A drone's battery tray hangs between four splayed legs. I need the bracket that ties one corner of the tray to its leg.

Datum is the tray's underside. There the leg's axis is 36.2 mm outboard of a 4.5 mm hole in the tray, straight in line with it. The leg is an 18 mm tube with 1.5 mm wall and leans 18 degrees, its top toward the tray. The tray's edge is 8 mm outboard of the hole. Nothing is in the way outside the leg or for 90 mm below.

Tray and packs weigh 3.1 kg; in a hard landing that is 23 N per corner. The leg must not be drilled, and the depot must be able to slide it out. Wet and dusty. Order 800 a year.

The leg can't be drilled, so the bracket grips it: a flat arm with a slit eye, milled from 10 mm thick 6061-T6. The eye is bored at 18 degrees, so the arm lies flat under the tray while the leg passes aslant.

That slant shifts the bore by 1.6 mm at each face. An outer radius of 13.5 mm still leaves 2.8 mm of wall at the thinnest place, beside the pinch screw's lug; where the bore comes nearest to that radius, lug and arm back it. The slit and its M3 pinch screw are on the far side from the tray, where a hex key can reach. Loosened, the clamp lets the leg slide out.

The arm is 14 mm wide and has a 4.5 mm hole for an M4 screw through the tray. 23 N bends it with less than 3 MPa, so the grip on the tube sets its thickness, not strength. The legs spread downward, so clamps joined by the tray can't easily slip down.

The model, in build123d:

```python
"""Tray clamp. A flat arm with a slanted eye for the leg.
The origin is on the leg's axis at half the clamp's thickness, 5 mm below the tray's underside; Z is up, X points outboard."""

import math
from build123d import *

M3 = 3
M3_CLEAR, M4_CLEAR = 3.4, 4.5
SOCKET_PLAY = 0.15  # drawn tube is within 0.1; the pinch screws close the rest
LUG_W = 11
LUG_SCREW = 4.5
LUG_END = 8.5
LUG_ROOT = 5.2
SLIT_W = 2
LEG_D = 18
SPLAY = 18
SKID_X = 248
FOAM_D = 32
SKID_Z = FOAM_D / 2
TRAY_Z = 360
TRAY_SCREW_X = 100
TRAY_CLAMP_T, TRAY_CLAMP_R, TRAY_ARM_W = 10, 13.5, 14


def sin(angle):
    return math.sin(math.radians(angle))


def cos(angle):
    return math.cos(math.radians(angle))


def facing(point, z, x=None):
    """A place at point whose Z points along z."""
    return Location(Plane(point, x_dir=x, z_dir=z))


def leg_x(z):
    return SKID_X - (z - SKID_Z) * sin(SPLAY) / cos(SPLAY)


TRAY_CLAMP_Z = TRAY_Z - TRAY_CLAMP_T / 2
TRAY_ARM = leg_x(TRAY_CLAMP_Z) - TRAY_SCREW_X


def turning(profile):
    """A body of revolution about Z through (radius, height) points."""
    with BuildPart() as body:
        with BuildSketch(Plane.XZ):
            Polygon(*profile, align=None)
        revolve(axis=Axis.Z)
    return body.part


def collar(radius):
    """Section of a pinch collar, with its lug toward +X."""
    with BuildSketch() as section:
        Circle(radius)
        Rectangle(radius + LUG_END, LUG_W, align=(Align.MIN, Align.CENTER))
        fillet(section.vertices().filter_by(lambda v: 0 < v.X < radius and abs(v.Y) > 1), LUG_ROOT)
        fillet(section.vertices().group_by(Axis.X)[-1], 1.5)
    return section.sketch


def pinch_hole(reach=LUG_W):
    """The room of a pinch screw along Z: clear above the slit, tapped M3 below it."""
    return turning([(0, reach), (0, -reach), (M3 / 2, -reach), (M3 / 2, 0), (M3_CLEAR / 2, 0), (M3_CLEAR / 2, reach)])


TRAY_PINCH = facing((TRAY_CLAMP_R + LUG_SCREW, 0, 0), (0, 1, 0))

with BuildPart() as clamp:
    with BuildSketch() as plan:
        Circle(TRAY_CLAMP_R)
        with Locations((-TRAY_ARM / 2, 0)):
            SlotCenterToCenter(TRAY_ARM, TRAY_ARM_W)
        fillet(plan.vertices().filter_by(lambda v: -TRAY_CLAMP_R < v.X < 0), LUG_ROOT)
        add(collar(TRAY_CLAMP_R))
        Rectangle(TRAY_ARM, SLIT_W, align=(Align.MIN, Align.CENTER), mode=Mode.SUBTRACT)
    extrude(amount=TRAY_CLAMP_T / 2, both=True)
    with Locations(Rot(0, -SPLAY, 0)):
        Hole((LEG_D + SOCKET_PLAY) / 2)
    with Locations((-TRAY_ARM, 0)):
        Hole(M4_CLEAR / 2)
    add(pinch_hole().moved(TRAY_PINCH), mode=Mode.SUBTRACT)

result = clamp.part
```
